Needed: the top, sides and upper rear edge of a mains bench heater's case, 1,500 a year. Datum: the well's centre on the bench; x across, y to the rear, z up.

- A hot block, 140 x 50 mm, rises through it to z 102. Hot metal lips round the block reach x ±77.1, y ±31.9 and z 97, at up to 130 °C. Drips from the top must fall inside them, or through the gaps at their corners.
- The floor's underside is at z 8.5 and its sides are at x ±87. M3 screws at x ±82, y −102 and 90 also hold feet 6 mm high.
- The rear wall's outer face is at y 101.3 and its top at z 97.8. Its sides lie 3.9 mm inside the outline given next.
- In front it meets a moulding on a plane leaning back 25° through y −95.5, z 38.6. That outline is 200 wide at z 42, 180 at the foot and 108 high. Its rim, 1.1 mm thick, overlaps the cover by up to 6.5 mm.
- It slides on from the rear.
- Flame-retardant; wiped with ethanol.

Hot lips close under the top rule out plastics that soften near 100 °C, so this is flame-retardant polycarbonate. Moulding gives the dish, tabs and seam in one piece.

The opening is 148 x 57 mm. It clears the block by 4 mm at the ends and 3.5 mm at the sides, yet its edge lies more than 2 mm inside the metal lips. A 30° dish surrounds it.

The sides tuck in toward the bench, so side cores from front and rear form their insides. The walls run from 2.2 mm at the rear to 3.5 mm at the waist, which gives those cores about half a degree of draft.

In front, a tongue reaches 6 mm under the neighbour's rim with 0.15 mm clearance. A gutter in its top leads liquid to the sides. At the rear a lip overlaps the wall by 2.3 mm. Four tabs, 2.5 mm thick, fill the space between floor and feet, where the foot screws clamp them.

The part in build123d (millimetres):

```python
"""Cover."""

import math
from functools import cache
from build123d import *

HALF_W, BASE_Z, CREASE_Z, CROWN_Z, REAR_Y = 100, 6, 42, 108, 104
SHOULDER, SHOULDER_R, REAR_EDGE = (98.5, 98.5), 9, 0.7
WALL, WAIST, WAIST_Y, DRAFT = 2.4, 3.5, -40, 0.009  # the cover's wall thickens toward its waist, as draft for the side cores
OPENING, OPENING_R, OPENING_Z, DISH_SLOPE = (148, 57), 4, 100.8, 30
TAB_X, TAB_L, TAB_T = 77.5, 14, 2.5  # tabs under the floor
LIP_Z, HEM_X = 95.5, 88.4
FEET = [(x, y) for x in (-82, 82) for y in (-102, 90)]
LEAN = 25
FACE = Plane(Plane.XY.location * Location((0, -114.5, 47.5), (90 - LEAN, 0, 0)))
FASCIA_DEEP = 21
SEAM = FACE.offset(-FASCIA_DEEP)
LAP, LAP_WALL, LAP_PLAY, LAP_FOOT, LAP_EDGE, GUTTER = 6, 1.1, 0.15, 12, 0.4, 0.9  # the cover's tongue under the fascia's rim
CLEAR = {3: 3.4, 4: 4.5}
FLOOR_Z = BASE_Z + TAB_T
DOWN = (Align.CENTER, Align.CENTER, Align.MAX)
CUT = Mode.SUBTRACT


@cache
def section(inset=0):
    """The case seen from the front: arched top, round shoulders, sides tucked in toward the bench."""
    x, z = SHOULDER
    with BuildSketch() as outline:
        with BuildLine():
            side = Line(SHOULDER, (HALF_W, CREASE_Z))
            blend = JernArc(side @ 1, (-0.03, -1), 30, -15)
            tuck = PolarLine(blend @ 1, 40, direction=blend % 1)
            mirror(about=Plane.YZ)
            Line(tuck @ 1, (-(tuck @ 1).X, (tuck @ 1).Y))
            ThreePointArc((-x, z), (0, CROWN_Z), (x, z))
        make_face()
        fillet(outline.vertices().group_by(Axis.Y)[-1], SHOULDER_R)
        if inset:
            offset(amount=-inset, kind=Kind.INTERSECTION)
    return outline.sketch


def hull(inset=0):
    return extrude(Plane.XZ.offset(-REAR_Y) * section(inset), 250, dir=(0, -1, 0), mode=Mode.PRIVATE)


def dish(drop=0):
    """The funnel round the well."""
    spread = 12 / math.tan(math.radians(DISH_SLOPE))
    with BuildPart() as funnel:
        for z, more in ((0, 0), (12, spread)):
            with BuildSketch(Plane.XY.offset(OPENING_Z - drop + z)):
                RectangleRounded(OPENING[0] + 2 * more, OPENING[1] + 2 * more, OPENING_R + more)
        loft(ruled=True)
    return funnel.part


def cover_room():
    with BuildPart() as room:
        for y in (FACE.origin.Y, WAIST_Y, REAR_Y + 1):
            with BuildSketch(Plane.XZ.offset(-y)):
                add(section(WAIST - DRAFT * abs(y - WAIST_Y)))
        loft(ruled=True)
        add(dish(WALL + 0.2), mode=CUT)
    return room.part


def lap(inset, reach, foot, fall=0):
    """The case's core just ahead of the seam. With a fall its top sinks toward the seam: a gutter that follows the arch down to either side."""
    with BuildPart() as stub:
        add(hull(inset))
        split(bisect_by=SEAM, keep=Keep.BOTTOM)
    way = Vector(0, -reach) + fall * SEAM.y_dir
    with BuildPart() as tongue:
        extrude(Pos(-fall * SEAM.y_dir) * stub.faces().filter_by(SEAM)[0], way.length, dir=way)
        split(bisect_by=Plane(SEAM.origin + foot * SEAM.y_dir, z_dir=SEAM.y_dir))
    return tongue.part


with BuildPart() as cover:
    add(hull())
    chamfer(cover.faces().sort_by(Axis.Y)[-1].edges(), REAR_EDGE)
    split(bisect_by=SEAM, keep=Keep.BOTTOM)
    add(lap(LAP_WALL + LAP_PLAY, LAP, LAP_FOOT, GUTTER))
    add(cover_room(), mode=CUT)
    fillet(cover.faces().filter_by(SEAM).sort_by(Axis(SEAM.origin, SEAM.z_dir))[-1].edges().sort_by(SortBy.LENGTH)[2:], LAP_EDGE)
    with BuildSketch(Plane.YZ):  # lip over the rear wall
        Polygon((REAR_Y, LIP_Z), (REAR_Y, CROWN_Z), (REAR_Y - WALL - 0.1, CROWN_Z), (REAR_Y - WALL + 0.1, LIP_Z), align=None)
    add(extrude(amount=TAB_X - 0.5, both=True, mode=Mode.PRIVATE) & hull(1.2))
    with Locations((0, 0, FLOOR_Z)):  # squares the inner foot of each wall
        Box(2 * HEM_X, 300, FLOOR_Z, align=DOWN, mode=CUT)
    with BuildSketch(Plane.XY.offset(BASE_Z)):
        with Locations(*[(math.copysign(TAB_X + 6, x), y) for x, y in FEET]):
            Rectangle(12, TAB_L)
        with Locations(*FEET):
            Circle(CLEAR[3] / 2, mode=CUT)
    extrude(amount=TAB_T)
    add(dish(), mode=CUT)
    with BuildSketch(Plane.XY.offset(OPENING_Z)):
        RectangleRounded(*OPENING, OPENING_R)
    extrude(amount=-5, mode=CUT)
    split(bisect_by=Plane.XY.offset(BASE_Z))

result = cover.part
```
